A robot's face shell has slanted cheeks that visitors press with up to 30 N, and one block behind each cheek ties the shell to the skull; two a year, left and right. From the head's middle plane and the eye axis, the skull plate's outer face lies 78 mm out, and its front edge 16 mm behind the eye axis. The 2.5 mm shell's inner face slants back at 35.7°, from 4.2 mm behind the eye axis at 78 mm out; its flank's inner face lies 86.5 mm out. The shell covers heights from 76 to 23 mm below the eye axis. Visitors press it on a film centred 66 mm out and 56 mm below the eye axis. The shell must come off from the front, and the head's side wall goes on from the side, with its inner face 87.5 mm out.

The block fills the wedge between skull plate and shell. Its front is milled to the cheek's 35.7°, so the shell lies flat on it. Visitors press 17 mm inward of the block, though, so the push levers the shell over the block's inner front edge, and the shell's screws, 3.2 mm past that edge, hold it down. With no help from the other cheek that takes 30 × 17 / 3.2 = 160 N, mostly on the lower screw; an M2.5 screw in this block holds over 1 kN. The block is 8.2 mm thick, which leaves 0.3 mm to the shell's flank, and 32 mm high.

Two M3 screws hold it to the skull plate. Their clamping takes the rearward part of the push, 30 × cos 35.7° = 24 N: at 1 kN each and a friction of 0.1 they hold 200 N. Their heads are sunk below the outside, clear of the side wall. Two M2.5 threads, square to the slanted face, take the shell's screws from the front; they run out of the block's inside in front of the skull plate. Aluminium 6061-T6 holds the screws well, but bare threads in it wear each time the shell comes off, so a block whose thread slips when tightened is replaced.

All holes lie symmetrically about mid-height. Turned upside down, the same block fits the other cheek, so one set-up plan and one jig for the slanted holes serve both.

The part in FreeCAD (millimetres):

```python
"""Cheek block."""

import math
import FreeCAD as App
import Part
from FreeCAD import Vector

SKULL_X = (72, 78)
FACE_T = 2.5
CHEEK_Y = -19
CHEEK_FLAT = 50
CHEEK_CORNER = (89, 9)
CHEEK_BLOCK_Z, CHEEK_BLOCK_REAR = (-62, -30), 32
CLEARANCE = {1.6: 1.8, 2: 2.4, 2.2: 2.6, 2.5: 2.9, 2.9: 3.3, 3: 3.4, 4: 4.5, 5: 5.5, 6: 6.6, 8: 9}
COUNTERBORE = {1.6: 3.3, 2: 4.2, 2.5: 5.1, 2.9: 6.2, 3: 6.2, 4: 7.8, 5: 9.5, 6: 11}
X, Z = Vector(1, 0, 0), Vector(0, 0, 1)


def both(half):
    return (-half, half)


def middle(span):
    return (span[0] + span[1]) / 2


FACET_ANGLE = math.degrees(math.atan2(CHEEK_CORNER[1] - CHEEK_Y, CHEEK_CORNER[0] - CHEEK_FLAT))
FACET = App.Placement(Vector(CHEEK_FLAT, CHEEK_Y, 0), App.Rotation(Z, FACET_ANGLE) * App.Rotation(X, 90))  # x runs along the right cheek, z out of it

# Each set of screws: diameter, length, the points under the heads and the way that the heads face.
CHEEK_BLOCK_SCREWS = (3, 10, [Vector(SKULL_X[1] + 5, 24, middle(CHEEK_BLOCK_Z) + z) for z in both(8)], X)
CHEEK_SCREWS = (2.5, 6, [FACET.multVec(Vector(39.5, middle(CHEEK_BLOCK_Z) + z, 0)) for z in both(10)], FACET.Rotation.multVec(Z))


def clearance(fixing, sunk):
    """Clearance holes, counterbored for the heads as far as sunk above the seat."""
    d, length, seats, way = fixing
    holes = []
    for seat in seats:
        holes.append(Part.makeCylinder(CLEARANCE[d] / 2, length, seat, way * -1))
        holes.append(Part.makeCylinder(COUNTERBORE[d] / 2, sunk, seat, way))
    return holes


def tapped(fixing, through):
    """Threads, further than the tips by through."""
    d, length, seats, way = fixing
    return [Part.makeCylinder(d / 2, length + through, seat, way * -1) for seat in seats]


def facet_inside(x):
    """The y of the shell's slanted inner face."""
    angle = math.radians(FACET_ANGLE)
    return CHEEK_Y + (x - CHEEK_FLAT) * math.tan(angle) + FACE_T / math.cos(angle)


inner, outer = SKULL_X[1], CHEEK_CORNER[0] - FACE_T - 0.3
bottom, top = CHEEK_BLOCK_Z
outline = Part.makePolygon([
    Vector(inner, facet_inside(inner), bottom),
    Vector(outer, facet_inside(outer), bottom),
    Vector(outer, CHEEK_BLOCK_REAR, bottom),
    Vector(inner, CHEEK_BLOCK_REAR, bottom),
    Vector(inner, facet_inside(inner), bottom),
])
corner = Part.Face(outline).extrude(Vector(0, 0, top - bottom))
for hole in clearance(CHEEK_BLOCK_SCREWS, 4) + tapped(CHEEK_SCREWS, through=4):
    corner = corner.cut(hole)

result = corner.removeSplitter()
Part.show(result)
```
